Between the two front sheets of a machine's electrical cabinet is a bay for the control panel. Design the frame that bridges the bay and carries the panel. Datum: the middle of the frame's front face.
- The bay is 500 mm wide and 196 mm high. The front sheets' returns stand at both ends, and are welded to the frame.
- The frame's face lies 6 mm behind the cabinet's front. The cabinet's other flanges end 25 mm behind that front; finish level with them.
- A tub rests on top, and a floor plate lies on the frame's lower part from 10 mm behind its face. Both are welded on.
- The panel is 498 x 194 mm, held by two 4.2 mm tapping screws at 235 mm either side, 4 mm below the middle.
- Fittings on the panel's back reach 212 mm sideways and 73 mm up and down, and must pass through.
- 300 a year.

One channel does the whole job: a face 500 x 196 mm with a return along top and bottom. I cut it by laser from 1.5 mm DC01 and make two bends; it is coated together with the welded stand.

The returns are 19 mm deep. Added to the 6 mm recess, that brings them level with the cabinet's 25 mm flanges, so tub and floor plate find one continuous seat.

The window is 450 x 156 mm with 6 mm corners. It clears the fittings by 13 mm at the sides and 5 mm above and below, so the wired panel goes in and out from the front. What remains is a land 25 mm wide at each end and 20 mm along top and bottom. The panel's screws bite into 3.2 mm pilot holes in the end lands, 10 mm outside the window.

The part in CadQuery (millimetres):

```python
"""Panel frame. Joins the two front sheets and carries the control panel. Origin: the middle of its face"""

import cadquery as cq

SIDES = (-1, 1)
SHEET = 1.5
PILOT = 3.2  # for 4.2 tapping screws
CAB_H = 196
CAB_Z = 361
CAB_FLANGE = 25
BAY_L, BAY_DEPTH = 500, 4.5  # the control panel lies so deep between the two front sheets
PANEL_Z = CAB_Z + CAB_H / 2
PANEL_SCREW_X = 235
PANEL_SCREW_Z = 455
WINDOW_L, WINDOW_H = 450, 156

deep = CAB_FLANGE - BAY_DEPTH - SHEET

inside = (
    cq.Workplane("XY")
    .box(BAY_L, deep - SHEET, CAB_H - 2 * SHEET, centered=(True, False, True))
    .edges("|X and <Y")
    .fillet(SHEET)
    .translate((0, SHEET, 0))
)
window = cq.Workplane("XZ").rect(WINDOW_L, WINDOW_H).extrude(-SHEET).edges("|Y").fillet(6)
holes = (
    cq.Workplane("XZ")
    .pushPoints([(s * PANEL_SCREW_X, PANEL_SCREW_Z - PANEL_Z) for s in SIDES])
    .circle(PILOT / 2)
    .extrude(-SHEET)
)

frame = (
    cq.Workplane("XY")
    .box(BAY_L, deep, CAB_H, centered=(True, False, True))
    .edges("|X and <Y")
    .fillet(2 * SHEET)
    .cut(inside)
    .cut(window)
    .cut(holes)
)

result = frame
```
